- Upright that holds a catching net behind a table tennis table. Three in each machine, 9,000 a year.
- Datum: the cross bolt in its socket, z up, x toward the table.
- Socket: grips from z -8 to z 42, bored to suit; one M4 bolt along x.
- Net: two cloth sleeves, one 394 long and above it one 154 long, each on a straight run. The lower run leans back 6°, the upper one tips 50° forward of upright.
- The tip must stand at least 555 above the bolt.
- Someone may bump the tip with 30 N.

The bump decides the section. The tip stands 574 mm above the bolt, 533 mm above the socket's mouth, so 30 N makes 16 N m there. An 8 mm bar has 50 mm³ of section modulus and sees about 320 MPa. Bright-drawn C45 yields at around 500, so it springs back. A 6 mm bar would reach 750 MPa and stay bent.

After 48 mm upright come a slight bend of 6°, a run of 415 mm, a bend of 56° and a tip of 177 mm. These runs leave the sleeves clear of the bends, which have 24 mm radius.

The only hole, 4.2 mm, lies deep in the socket, where the bending has almost died out. At the mouth it would take away nearly three quarters of the bar's strength against a bump along x: 13 mm³ of section modulus would be left of the 50. Both ends are chamfered 1 mm so that the sleeves slide on, and the rod is powder-coated.

CAD program (build123d, mm):

```python
"""Net rod. The two corner posts and the middle mast. It stands on z, leans back, and has its tip bent toward x. Its only hole lies at the socket's bottom, where it hardly bends."""

import math
from build123d import *

def tan(degrees):
    return math.tan(math.radians(degrees))


PIN_DRAFT = 0.6
MAST_D, MAST_R, MAST_TAIL, MAST_CHAMFER = 8, 24, 8, 1
MAST_FOOT, MAST_L, MAST_TIP, MAST_LEAN, MAST_BEND = 48, 415, 177, 6, 56


def spot(place, x=0, y=0, z=0):
    return (place * Pos(x, y, z)).position


def facing(point, direction):
    return Plane(point, z_dir=direction).location


MAST_SHIN = Pos(0, 0, MAST_FOOT) * Rot(0, -MAST_LEAN, 0)
MAST_KNEE = MAST_SHIN * Pos(0, 0, MAST_L) * Rot(0, MAST_BEND, 0)


def boss(d, z0, z1, draft=PIN_DRAFT, mode=Mode.ADD):
    """A round from z0 to z1, d across at z1 and wider at its root."""
    height, root = abs(z1 - z0), Plane((0, 0, z0), z_dir=(0, 0, z1 - z0))
    add(Solid.make_cone(d / 2 + height * tan(draft), d / 2, height, root) if draft else Solid.make_cylinder(d / 2, height, root), mode=mode)


def bore(d, z0, z1, draft=0):
    boss(d, z0, z1, draft, Mode.SUBTRACT)


def bent(points, radius, d, wall=0):
    """Rod or tube through the points, with one bend radius."""
    with BuildPart() as part:
        with BuildLine() as path:
            FilletPolyline(*points, radius=radius)
        with BuildSketch(Plane(points[0], z_dir=Vector(points[1]) - Vector(points[0]))):
            Circle(d / 2)
            if wall:
                Circle(d / 2 - wall, mode=Mode.SUBTRACT)
        sweep(path=path.wire())
    return part.part


with BuildPart() as part:
    add(bent([(0, 0, -MAST_TAIL), spot(MAST_SHIN), spot(MAST_KNEE), spot(MAST_KNEE, z=MAST_TIP)], MAST_R, MAST_D))
    chamfer([face.outer_wire().edge() for face in part.faces().filter_by(GeomType.PLANE)], MAST_CHAMFER)
    with Locations(facing((0, 0, 0), (1, 0, 0))):
        bore(4.2, -MAST_D, MAST_D)

result = part.part
```
